The robot's back needs a removable cover: it comes off for every battery change and carries the charging gear. Heights are from the floor, widths from the centreline.

It closes the body from 112 up to the deck's underside at 386.5, between sides 400 apart overall. The side flanges have M4 threads at ±187, at 135, 250 and 360. The deck's lip hangs down outside it.

Outside sits a contact block, 120 x 48, centred at 142, with M4 threads at ±52. Its terminals, up to 29 from the centre, are reached from inside. The dock pushes on it with 109 N; two gussets, 4 thick, stand behind the cover at ±44. An infrared receiver at 208 looks out over 60 x 30, on two M3 at ±46. Also fit a main switch (hole 23) and a charging socket (20.2), and let warm air out high up. 500 a year.

Since the gussets take the dock's push, the cover itself can be light: a flat 1.2 mm sheet of DC01, laser-cut and powder-coated. It is 397.6 wide and 274 high, which leaves 0.5 under the deck, so it can be pushed up behind the lip and screwed on through six 5 mm holes.

Behind the contact block is an opening of 80 x 40. It frees the terminals, and is narrow enough that the gussets, from 42 to 46, bear on sheet with the block straight behind it. The push passes through without bending the cover.

The receiver looks through a 66 x 36 window and stands on pressed-in standoffs. Switch and socket sit at 196, 84 to either side, clear of the window; their holes are cut 0.2 over size for the coat. Twelve slots of 56 x 4, centred at 305, give about 2,600 mm² for the warm air.

CAD program (FreeCAD, mm):

```python
"""Rear panel. Drawn flat, as seen from inside the robot: its y is the height."""

import FreeCAD as App
import Part
from FreeCAD import Vector

SIDES = (1, -1)  # left, right
CLEAR = {3: 3.4, 4: 4.5, 5: 5.5, 6: 6.6}  # clearance holes, ISO 273
WIDE = {3: 3.8, 4: 5, 5: 6}  # where a welded or folded piece is met
CLINCH_HOLE = {3: 4.2, 4: 5.4, 5: 6.4, 6: 8.7}  # for self-clinching nuts and standoffs; masked for the coat
SKIN = 1.2
COAT = 0.2  # what the powder takes off a hole
HALF_W = 200
SKIRT_Z, DECK_Z = 112, 389
PANEL_SCREWS = [(187, z) for z in (135, 250, 360)]
SWITCH_AT, SOCKET_AT = (84, 196), (-84, 196)
SWITCH_HOLE, SOCKET_HOLE = 23, 20.2  # as coated
DOCK_WINDOW, DOCK_WINDOW_Z, RECEIVER_PITCH = (66, 36), 208, 92
VENT, VENT_GRID, VENT_Z = (56, 4), (64, 10, 3, 4), 305
PANEL_PLAY = 0.5  # under the deck
BLOCK_Z = 142
BLOCK_SCREW_PITCH = 104
BLOCK_OPENING = (80, 40)
DECK_T = 2.5
DECK_UNDER = DECK_Z - DECK_T


def both(points):
    """Each point and its mirror image in x, the left ones first."""
    return [(s * x, *rest) for s in SIDES for x, *rest in points]


def holes(d, places, reach=10):
    """Cylinders for holes through all that lies within reach of the XY plane."""
    return [Part.makeCylinder(d / 2, 2 * reach, Vector(x, y, -reach)) for x, y in places]


def rounded_plate(width, height, radius, y):
    """A plate as thick as the skin, centred in x, with its low side at y."""
    plate = Part.makeBox(width, height, SKIN, Vector(-width / 2, y, 0))
    corners = [e for e in plate.Edges if e.BoundBox.ZLength > SKIN / 2]
    return plate.makeFillet(radius, corners)


def slot(width, height, x, y):
    """A slot as deep as the skin, centred on x, y, with its overall width."""
    r = height / 2
    a = width / 2 - r
    outline = Part.Wire([
        Part.LineSegment(Vector(x - a, y - r, 0), Vector(x + a, y - r, 0)).toShape(),
        Part.Arc(Vector(x + a, y - r, 0), Vector(x + a + r, y, 0), Vector(x + a, y + r, 0)).toShape(),
        Part.LineSegment(Vector(x + a, y + r, 0), Vector(x - a, y + r, 0)).toShape(),
        Part.Arc(Vector(x - a, y + r, 0), Vector(x - a - r, y, 0), Vector(x - a, y - r, 0)).toShape(),
    ])
    return Part.Face(outline).extrude(Vector(0, 0, SKIN))


panel = rounded_plate(2 * (HALF_W - SKIN), DECK_UNDER - PANEL_PLAY - SKIRT_Z, 2, SKIRT_Z)

cuts = [
    rounded_plate(*DOCK_WINDOW, 2, DOCK_WINDOW_Z - DOCK_WINDOW[1] / 2),
    rounded_plate(*BLOCK_OPENING, 4, BLOCK_Z - BLOCK_OPENING[1] / 2),
]
dx, dy, columns, rows = VENT_GRID
for i in range(columns):
    for j in range(rows):
        cuts.append(slot(*VENT, (i - (columns - 1) / 2) * dx, VENT_Z + (j - (rows - 1) / 2) * dy))
cuts += holes(WIDE[4], both(PANEL_SCREWS))
cuts += holes(CLEAR[4], both([(BLOCK_SCREW_PITCH / 2, BLOCK_Z)]))
cuts += holes(CLINCH_HOLE[3], both([(RECEIVER_PITCH / 2, DOCK_WINDOW_Z)]))
cuts += holes(SWITCH_HOLE + COAT, [SWITCH_AT])
cuts += holes(SOCKET_HOLE + COAT, [SOCKET_AT])

result = panel.cut(cuts)
Part.show(result)
```
